The play in a bicycle's bottom bracket is set by screwing a bearing cup in or out of the shell's left side. Something must then lock the cup without turning it. Distances are from the shell's left face, outward.

- Cup: 1.37 in × 24 tpi thread (34.8 mm), standing out 4.5 mm. Its end must stay within reach of a pin spanner.
- Shell face: flat, about 43 mm across.
- Left crank: turns with its nearest face at 16 mm.
- Tightened to 25 N·m with a hook spanner, which may have little room to swing.
- Spray and mud; the finish should match the bright parts.
- 100,000 a year.

A nut jammed against the shell locks the cup's thread, and the thinnest sensible nut is a flat ring. It is blanked from 3.42 mm S235, tapped and chromed. That thickness gives just over three turns of thread and leaves about 1 mm of the cup standing proud for its spanner.

The ring is 47 mm across, so it overhangs the shell by nearly 2 mm and the hook spanner can get hold of it. Three round notches of 5.5 mm, 120° apart, bring one within reach when the swing is short. They cut 2.25 mm into the edge and leave 3.85 mm to the thread, more than the thickness, so they punch cleanly.

At 25 N·m the spanner presses on a notch with 25,000 / 22.4 = 1,120 N. Over 3.42 × 2.25 mm that is 145 MPa, within what mild steel bears.

CAD program (FreeCAD, mm):

```python
"""Lockring."""

import FreeCAD as App
import Part
from FreeCAD import Vector

BRACKET_THREAD = (34.8, 1.058)  # 1.37 in x 24 tpi, bracket and freewheel
THICK = 3.42

notches = []
for i in range(3):
    notch = Part.makeCylinder(5.5 / 2, THICK, Vector(24, 0, 0))
    notch.rotate(Vector(0, 0, 0), Vector(0, 0, 1), i * 120)
    notches.append(notch)

bore = Part.makeCylinder(BRACKET_THREAD[0] / 2, THICK)
result = Part.makeCylinder(23.5, THICK).cut(bore)
for notch in notches:
    result = result.cut(notch)
result = result.removeSplitter()

Part.show(result)
```
